- Four of these hang a spraying drone's liquid tank between its legs, two on each side.
- Datum: the leg's axis; the leg is a round tube of 19.05 mm.
- Tank: a flat face parallel to the leg, 17 mm from its axis. In it is a blind M4 thread, 22 mm to one side of the leg. On the other leg of the pair it lies to the opposite side.
- The leg has a 2.8 mm hole facing the tank, level with that thread, for a 3.5 mm tapping screw.
- Load: 160 N along the leg in a hard landing on one side.
- The tank must come off with a hand driver from outside.
- Height and direction on the leg must repeat without measuring.
- Crop spray, washing, 45 °C.
- 8,000 a year.

One shape should serve both hands. I make the clamp symmetrical about its middle plane, so turned over it fits the other leg, and one mould covers all four places. PA6-GF30 is stiff enough and doesn't corrode against the leg.

A collar 16 mm wide with a 3.2 mm wall grips the tube. It has a 2 mm slit and an M4 screw through two lugs on the side away from the tank. Friction alone could creep, so a small boss facing the tank takes the tapping screw into the leg. That sets height and direction, and stops the clamp sliding.

A tab 4.5 mm thick lies flat on the tank and reaches 30 mm to the side. Its M4 screw, 22 mm out, goes in past the leg, where a driver has room. Under 160 N the 3.6 mm web that joins tab and collar twists most: 160 N x 11.2 mm gives about 30 MPa in shear, which this nylon stands for a moment even when moist.

CAD program (build123d, mm):

```python
"""Tank clamp."""

from functools import cache
from build123d import *

X = (1, 0, 0)
NY = (0, -1, 0)
CUT = Mode.SUBTRACT
DRAFT = 0.6
PITCH = {3: 0.5, 4: 0.7, 5: 0.8, 6: 1.0}  # ISO 261 coarse
CLEAR = {3: 3.4, 4: 4.5, 5: 5.5, 6: 6.6}  # ISO 273 medium
COLLAR_W = 16
COLLAR_WALL = 3.2
SLIT = 2
PINCH_T = 4
LUG_T = 4.5
LEG_D = 19.05
KEY_SCREW_SEAT = 13
WAIST_GAP = 17
TAB_Y, TAB_END = 22, 30  # from the leg to the screw in its tank clamp, and to the end of that tab


def outline(points, r=0.0):
    """A polygon, with corners of radius r."""
    if sum(a[0] * b[1] - a[1] * b[0] for a, b in zip(points, [*points[1:], points[0]])) < 0:
        points = points[::-1]
    with BuildSketch() as s:
        Polygon(*points, align=None)
        if r:
            fillet(s.vertices(), r)
    return s.sketch


def oblong(x0, x1, y0, y1, r=0.0):
    return outline([(x0, y0), (x1, y0), (x1, y1), (x0, y1)], r)


def drafted(sketch, height, angle):
    """Extrudes a sketch both ways from the parting plane, with draft."""
    with BuildPart() as block:
        extrude(sketch, height / 2)
        draft(block.faces() - block.faces().filter_by(Axis.Z), Plane.XY, angle)
        mirror(about=Plane.XY)
    add(block.part)


def hole(at, along, d, depth, thread=0, ream=False):
    """A drilled hole; with thread, it is tapped M d so deep."""
    return dict(at=tuple(at), along=tuple(along), d=d, depth=depth, thread=thread, ream=ream)


def drilled(holes):
    bores = [(h, h["d"] - (PITCH[h["d"]] if h["thread"] else 0), h["depth"]) for h in holes]
    bores += [(h, h["d"], h["thread"]) for h in holes if h["thread"]]
    add([Solid.make_cylinder(d / 2, depth, Plane(h["at"], z_dir=h["along"])) for h, d, depth in bores], mode=CUT)


PINCH_X = SLIT / 2 + PINCH_T


def slit_lugs(reach):
    """The two lugs of a slit collar, toward -y in its sketch."""
    return oblong(-PINCH_X, PINCH_X, -reach - 15, -reach + 2, 0.7)


def pinch_holes(reach):
    return [hole((-PINCH_X, -reach - 9.5, 0), X, CLEAR[4], 2 * PINCH_X + 1)]


TANK_CLAMP_HOLES = [*pinch_holes(LEG_D / 2), hole((-TAB_Y, WAIST_GAP, 0), NY, CLEAR[4], LUG_T + 2), hole((0, KEY_SCREW_SEAT, 0), NY, 3.7, 5)]


def collar(bore, reach, extras=()):
    """A slit collar round the given section, drafted both ways from its middle."""
    with BuildSketch() as s:
        add(bore)
        offset(amount=COLLAR_WALL)
        for shape in (slit_lugs(reach), *extras):
            add(shape)
        add(bore, mode=CUT)
        add(oblong(-SLIT / 2, SLIT / 2, -reach - 20, 0), mode=CUT)
    drafted(s.sketch, COLLAR_W, DRAFT)


def leg_section():
    with BuildSketch() as s:
        Circle(LEG_D / 2)
    return s.sketch


@cache
def make_tank_clamp(machined=True):  # its tab lies on the tank's waist, and a screw into the leg sets its height and its turn
    tab = oblong(-TAB_END, -9, WAIST_GAP - LUG_T, WAIST_GAP)
    with BuildPart() as p:
        collar(leg_section(), LEG_D / 2, [oblong(-12.6, -9, 0, WAIST_GAP), tab, oblong(-4, 4, 10, KEY_SCREW_SEAT)])
        if machined:
            drilled(TANK_CLAMP_HOLES)
    return p.part


result = make_tank_clamp()
```
